Cables run across the underside of an underwater vehicle's thruster brackets and must never drift into the propellers. A removable piece has to grip them there.

- The bracket offers a flat land, 8 x 38 mm, facing down.
- Up to four cables, 3 to 5 mm thick, cross it in open channels, all within 10 mm of its middle. Each stands 0.5 mm proud.
- Two pilot holes for 2.9 mm tapping screws, 30 mm apart, 10.5 mm deep.
- The front and rear brackets have different channels; one piece should serve both.
- Sea water; only cable tugs as load.
- 40 a year, four to a vehicle.

The channels are already in the bracket, so the gripping piece can be a flat bar. Pulled up against the land, it squeezes every cable by the 0.5 mm that stands proud, whatever its thickness. Having no channels of its own, it fits front and rear alike.

It covers the land at 8 x 38 mm and is 4 mm thick. A 2.9 x 13 screw then has 9 mm in the bracket, short of the pilot's end. The two 3.2 mm holes sit at ±15 mm, outside the cables.

The long edges, over which the cables leave, are rounded to 1 mm so that they don't cut the jackets. It is sintered flat in PA12, which doesn't corrode, and painted.

The model, in FreeCAD:

```python
"""Lead cleat. z = 0 lies on the bracket's land, and z points down from it, toward the screws' heads."""

import FreeCAD as App
import Part
from FreeCAD import Vector

SIDES = (1, -1)
TAPPING_CLEAR = 3.2
CLEAT_SIZE = (8, 38, 4)
CLEAT_SCREWS = 30


def cleat_screws(z):
    return [Vector(0, k * CLEAT_SCREWS / 2, z) for k in SIDES]


def bore(shape, places, d, deep, above=0.0):
    """Plain holes, deep below each place and above over it."""
    return shape.cut([Part.makeCylinder(d / 2, deep + above, p - Vector(0, 0, deep)) for p in places])


cleat = Part.makeBox(*CLEAT_SIZE, Vector(-CLEAT_SIZE[0] / 2, -CLEAT_SIZE[1] / 2, 0))
cleat = cleat.makeFillet(1, [e for e in cleat.Edges if e.BoundBox.YLength > CLEAT_SIZE[1] / 2])
cleat = bore(cleat, cleat_screws(CLEAT_SIZE[2]), TAPPING_CLEAR, CLEAT_SIZE[2])

result = cleat
Part.show(result)
```
